This nest supports one aluminium ring blank for milling. Datum: the centre of the blank's opening, X outboard, Z from the base plate. 60 a year.

- Blank: X −8 to 16, Y ±18, 2 thick; opening 8 x 11.5. Locating hole 4.05 mm at (−4.2, 13.5), and a slot 4.05 mm wide, 4.55 mm long in Y, at (−4.2, −13.5). The strip beyond X 8 is for lifting by finger.
- A 14 x 22 mm jaw meets the blank at Z 17 with up to 1,086 N. Its 24 x 40 mm flange is 6 mm higher. Unloaded, it sinks 1.5 mm more.
- A 3 mm cutter takes 0.2 mm off the opening's wall and runs through; chips leave by an 8 mm wide base slot at X 0.65.
- Base: M5 screws from below at (11.1, 17.2) and (11.1, −6.8); 4 mm dowels, 4 proud, at (11.1, 25.2) and (11.1, −14.8).
- Inboard of X −2.5, fittings rise to Z 7.2.
- Bush heads, 15 mm across, at (4.1, 37.2) and (4.1, −26.8).
- On upright faces, unclamped blanks must stay put.

Pre-hardened 42CrMo4 gives a seat that resists wear and can be milled to size without later heat treatment. The seat is at Z 15. Inboard, the body steps up to 9 mm to clear the fittings, and the remaining 6 mm shelf sees about 25 MPa with 1,086 N on the jaw's inner edge.

Holes for two 3 mm pin shanks go right through that shelf, so worn pins can be driven out. A fence stands 0.5 mm from the blank, with an M4 hole for a ball plunger that holds the blank on an upright face. The fence ends 2.2 mm under the jaw's flange, more than the 1.5 mm it can sink.

A 10 x 13.5 mm well, 9.5 mm deep, clears the cutter and opens into a 12 mm window over the chip slot. Outboard, a 7 mm flange takes the screws and dowels, one in a slot. A 15 mm notch admits a finger under the strip.

The model, in OpenSCAD:

```openscad
// Nest left.
//
// Y = 0 is the middle of the nest, which lies at Y 5.2 from the brief's datum; X and Z are the brief's.

$fn = 96;
eps = 0.01;

LEAD = 0.3;  // lead-in of small fits
DRILL_POINT = 140;
HARD_PRESS = 0.01;
SLIP = 0.04;  // the reamed dowel hole is so much over size, so that the nest comes off its dowel
SLOT_SLIP = 0.05;
SLIDE = 1;  // the other dowel's slot is so much longer than wide, in line with the reamed hole, which takes up the error of pitch
END_X = 74.6;
END_Y = 12;
END_M = 5;
COVER_L = 122;
BLANK_OPENING_L = 11.5;
BLANK_OPENING_W = 8;
BLANK_W = 16;
BLANK_T = 2;
CUT_ROOM = 1;  // nest and jaw stand back so far from the unfinished opening
MOUTH_W = BLANK_OPENING_W + 2 * CUT_ROOM;
MOUTH_L = BLANK_OPENING_L + 2 * CUT_ROOM;
MOUTH_R = 2.7;
STATION_X = 63.5;
STATION_Y = -5.2;
WINDOW_L = 12;
WINDOW_OUT = 2.5;
RELIEF_L = 16;
RELIEF_EDGE = 0.3;
RELIEF_H = 3;  // lets chips spread
RELIEF_OUT = 6.5;
RELIEF_R = 2.2;
NEST_OUT = 16;
NEST_L = 48;
NEST_H = 15;
NEST_R = 2;
FOOT_GAP = 0.3;
STEP_H = 9;  // the nest steps over the chip cover, the lowest of the fittings inboard
FOOT_IN = COVER_L / 2 + FOOT_GAP - STATION_X;
SEAT_OUT = 7;
FLANGE_H = 7;
WELL_DEPTH = 9.5;  // the cutter runs out into this well, over the window
FINGER_W = 15;  // a notch for a finger under the blank's grip
FINGER_IN = 7.5;
FENCE_GAP = 0.5;  // the blank is pushed up to the fence, then down
FENCE_T = 9;
FENCE_END = 2;
FENCE_BACK_L = 22;
FENCE_LEAD = 1;
FENCE_X = -BLANK_W / 2 - FENCE_GAP;
FENCE_CLEAR = 2.2;  // under the jaw's flange: more than the 1.5 that the jaw can sink, so the fence never takes the clamp force
NEST_DOWEL_D = 4;
NEST_DOWEL_Y = 20;
NEST_DOWEL_ROOM = 4.5;  // a step keeps the dowel in
VENT_D = 3;
NEST_SLOT_W = NEST_DOWEL_D + SLOT_SLIP;
PIN_Y = 13.5;
PIN_SHANK_D = 3;
PIN_LEAD = 0.2;
PIN_X = FOOT_IN - 2;  // over the nest's step, where their holes go right through: a 2.5 drift drives a worn pin out
KEEPER_M = 4;
KEEPER_OVER = 0.4;  // the ball's centre lies above the blank's upper edge
NOSE_H = 6;
FENCE_TOP = NEST_H + BLANK_T + NOSE_H - FENCE_CLEAR;
KEEPER_Z = NEST_H + BLANK_T + KEEPER_OVER;
SIDES = [1, -1];
NEST_HOLES = [for (side = SIDES) [END_X - STATION_X, side * END_Y]];
NEST_SLOT = [END_X - STATION_X, NEST_DOWEL_Y];
NEST_REAM = [END_X - STATION_X, -NEST_DOWEL_Y];
NEST_PINS = [for (side = SIDES) [PIN_X, STATION_Y + side * PIN_Y]];

// Centres of the corner arcs of a rounded rectangle.
function corners(x, y, w, l, r) =
    [for (i = SIDES, j = SIDES) [x + i * (w / 2 - r), y + j * (l / 2 - r)]];

function point_height(d) = d / 2 / tan(DRILL_POINT / 2);

// The drill that goes before a reamer.
function pilot(d) = round((d - 0.2) * 10) / 10;

// Places for holes that go down from the face at z.
module from_top(z, points) {
    for (p = points) translate([p[0], p[1], z]) children();
}

// Places for holes that go up from the face at z.
module from_below(z, points) {
    for (p = points) translate([p[0], p[1], z]) rotate([180, 0, 0]) children();
}

// Chamfers the mouth of a hole.
module mouth(d, size) {
    translate([0, 0, -size])
        cylinder(h = size + eps, r1 = d / 2, r2 = d / 2 + size + eps);
}

// A through or flat-bottomed hole.
module bore(d, depth, lead = 0) {
    translate([0, 0, -depth]) cylinder(h = depth + eps, d = d);
    if (lead > 0) mouth(d, lead);
}

// A drilled hole that ends in the drill's point.
module blind(d, depth) {
    rotate_extrude()
        polygon([[0, -depth - point_height(d)], [d / 2, -depth], [d / 2, eps], [0, eps]]);
}

module reamed(d, depth, lead = LEAD) {
    bore(d, depth, lead);
    blind(pilot(d), depth + 1);
}

module nest_outline() {
    offset(r = NEST_R) offset(delta = -NEST_R)
        polygon([
            [NEST_OUT, NEST_L / 2],
            [FENCE_X - FENCE_END, NEST_L / 2],
            [FENCE_X - FENCE_T, FENCE_BACK_L / 2],
            [FENCE_X - FENCE_T, -FENCE_BACK_L / 2],
            [FENCE_X - FENCE_END, -NEST_L / 2],
            [NEST_OUT, -NEST_L / 2]
        ]);
}

module nest() {
    relief = corners(RELIEF_OUT - NEST_L / 2, STATION_Y, NEST_L, RELIEF_L, RELIEF_R);
    slot = [for (side = SIDES) NEST_SLOT + [0, side * SLIDE / 2]];

    difference() {
        linear_extrude(FENCE_TOP) nest_outline();

        // seat and flange
        for (p = [[FENCE_X, NEST_H], [SEAT_OUT, FLANGE_H]])
            translate([p[0], -NEST_L / 2 - eps, p[1]])
                cube([NEST_L, NEST_L + 2 * eps, FENCE_TOP]);

        // lead-in of the fence
        rotate([90, 0, 0])
            linear_extrude(NEST_L + 2 * eps, center = true)
                polygon([
                    [FENCE_X - FENCE_LEAD - eps, FENCE_TOP + eps],
                    [FENCE_X + eps, FENCE_TOP - FENCE_LEAD - eps],
                    [FENCE_X + eps, FENCE_TOP + eps]
                ]);

        // step over the chip cover
        translate([FOOT_IN - NEST_L, -NEST_L / 2 - eps, -eps])
            cube([NEST_L, NEST_L + 2 * eps, STEP_H + eps]);

        // relief
        hull() from_below(0, relief) bore(2 * RELIEF_R, RELIEF_H);
        hull() from_below(0, relief) mouth(2 * RELIEF_R, RELIEF_EDGE);

        // window, open to the inner side, so that an end mill leaves its corners square
        translate([WINDOW_OUT - NEST_L, STATION_Y - WINDOW_L / 2, -eps])
            cube([NEST_L, WINDOW_L, NEST_H - WELL_DEPTH + 2 * eps]);

        // well
        hull()
            from_top(NEST_H, corners(0, STATION_Y, MOUTH_W, MOUTH_L, MOUTH_R))
                bore(2 * MOUTH_R, WELL_DEPTH);

        // finger notch
        hull()
            from_below(0, [for (i = [0.5, 1.5]) [FINGER_IN + i * FINGER_W, 0]])
                bore(FINGER_W, FLANGE_H + eps);

        // dowels
        hull() from_below(0, slot) bore(NEST_SLOT_W, NEST_DOWEL_ROOM);
        hull() from_below(0, slot) mouth(NEST_SLOT_W, LEAD);
        from_below(0, [NEST_REAM]) reamed(NEST_DOWEL_D + SLIP, NEST_DOWEL_ROOM);
        from_below(0, [NEST_REAM, NEST_SLOT]) bore(VENT_D, FLANGE_H + eps);

        // screws, pins and keeper
        from_below(0, NEST_HOLES) bore(END_M, FLANGE_H + eps, LEAD);
        from_top(NEST_H, NEST_PINS)
            bore(PIN_SHANK_D - HARD_PRESS, NEST_H - STEP_H + eps, PIN_LEAD);
        translate([FENCE_X - FENCE_T, STATION_Y, KEEPER_Z])
            rotate([0, -90, 0])
                bore(KEEPER_M, FENCE_T + eps, LEAD);
    }
}

nest();
```
